- Camera mast of a toy-sized Mars rover; it gives the rover its face.
- Plugs into an upright socket in the tub: 6.2 mm wide, 4.2 mm front to back, 20 mm deep. For the lowest 2.2 mm the socket is 7.4 mm wide, then it slopes back to 6.2 mm by 2.55 mm.
- A heart-shaped eye, 11.6 × 10 mm, sits on the front face. Its 4 mm square peg, 2 mm long, is centred 6.1 mm to the viewer's right of the socket's middle and 56.8 mm above its floor.
- Behind the mast a lid lifts straight up; its edge passes 7.3 mm behind the stem's front face.
- Room above the socket's mouth: 50 mm.
- A finger may push the head backwards with 10 N. People will lift the loaded rover, about 100 g, by the mast; a firm pull should free it undamaged.
- Yearly need: 100.

The finger's push bends the stem, so I print the mast flat in PLA, face down, with the layers running up the stem. It rises 41.4 mm above the socket: 10 N there is 414 N·mm, or 27 MPa in a 6 × 4 mm section, about half the strength along the layers.

At the foot a stiff tongue stands between two spring fingers, 1.3 mm thick and slotted 11.4 mm deep. Each barb springs in by 0.5 mm, a strain of about 1%, and opens in the wide part of the socket. The barbs' upper faces are steep ramps, which hold the rover's weight but give way to a firm pull.

The head is 23.4 mm wide with a lobe hanging at each side, like a camera housing. Its upper part is 7 mm deep, which leaves the lid 0.3 mm. A 4.3 mm square cavity takes the eye's peg with room for glue.

CAD program (CadQuery, mm):

```python
"""Mast. Camera mast. Origin: the foot of the stem's front face, which looks along -y."""

import cadquery as cq

EDGE = 0.5                  # chamfer round the front face above the foot, which lies on the print bed, and round the head's back
FINE_EDGE = 0.3             # lead-in of the foot and of the eye's cavity
END_GAP = 0.2               # between the end of a peg and the floor of its socket
GLUE_GAP = 0.15             # a side, round a glued peg
STEM_WIDTH, STEM_THICK = 6, 4
MAST_RISE = 41.4            # top of the head above the rim
MAST_SOCKET = 20
FINGER_THICK, FINGER_SLOT, FINGER_LENGTH = 1.3, 0.9, 11.4   # a spring finger on each side of the foot
FOOT_BARB, FOOT_LEAD, FOOT_LAND, FOOT_RAMP = 0.6, 1.6, 0.4, 0.35  # its barb: height, and lengths from the foot up
HEAD_WIDTH, HEAD_HEIGHT, HEAD_R = 23.4, 11.6, 3
HEAD_THICK = 7
LOBE_WIDTH, LOBE_DROP, LOBE_R = 5.7, 5, 1.8
EYE_X, EYE_DROP = 6.1, 4.6  # the eye's peg, from the stem's middle and from the top
EYE_PEG, EYE_PEG_LENGTH = 4, 2
MAST_LENGTH = MAST_SOCKET + MAST_RISE


def socket(mouth, width, height, depth):
    """A rectangular socket with a lead-in, going in against the normal of the plane mouth."""
    room = cq.Workplane(mouth).rect(width, height).extrude(-depth)
    lead_in = (
        cq.Workplane(mouth)
        .rect(width + 2 * FINE_EDGE, height + 2 * FINE_EDGE)
        .workplane(offset=-FINE_EDGE)
        .rect(width, height)
        .loft()
    )
    return room.union(lead_in)


chin, side, land = MAST_LENGTH - HEAD_HEIGHT, STEM_WIDTH / 2, FOOT_LEAD + FOOT_LAND
stem_foot = FINGER_LENGTH + FINGER_SLOT

stem = (
    cq.Workplane("XZ", origin=(0, 0, (stem_foot + chin) / 2))
    .rect(STEM_WIDTH, chin - stem_foot)
    .extrude(-STEM_THICK)
)
lobes = (
    cq.Workplane("XZ", origin=(0, 0, chin - LOBE_DROP / 2))
    .rarray(HEAD_WIDTH - LOBE_WIDTH, 1, 2, 1)
    .rect(LOBE_WIDTH, LOBE_DROP)
    .extrude(-STEM_THICK)
    .edges("|Y and <Z")
    .fillet(LOBE_R)
)

# The camera box stands out behind
head = (
    cq.Workplane("XZ", origin=(0, 0, chin + HEAD_HEIGHT / 2))
    .rect(HEAD_WIDTH, HEAD_HEIGHT)
    .extrude(-HEAD_THICK)
    .edges("|Y and >Z")
    .fillet(HEAD_R)
)
mast = head.union(stem).union(lobes)
mast = mast.faces("<Y").edges("not <Z").chamfer(EDGE)
mast = mast.faces(">Y").edges().chamfer(EDGE)

# The foot: a stiff tongue between two barbed fingers
slot = (
    cq.Workplane("XZ", origin=(side - FINGER_THICK - FINGER_SLOT / 2, 0, 0))
    .slot2D(2 * FINGER_LENGTH, FINGER_SLOT, 90)
    .extrude(-STEM_THICK)
)
foot = (
    cq.Workplane("XZ")
    .polyline([(0, 0), (side - FINE_EDGE, 0), (side + FOOT_BARB, FOOT_LEAD), (side + FOOT_BARB, land), (side, land + FOOT_RAMP),
               (side, stem_foot), (0, stem_foot)])
    .close()
    .extrude(-STEM_THICK)
    .cut(slot)
    .mirror("YZ", union=True)
)
mast = mast.union(foot)

# Glue cavity for the eye
mouth = cq.Plane(origin=(EYE_X, 0, MAST_LENGTH - EYE_DROP), xDir=(1, 0, 0), normal=(0, -1, 0))
mast = mast.cut(socket(mouth, EYE_PEG + 2 * GLUE_GAP, EYE_PEG + 2 * GLUE_GAP, EYE_PEG_LENGTH + END_GAP))

result = mast
```
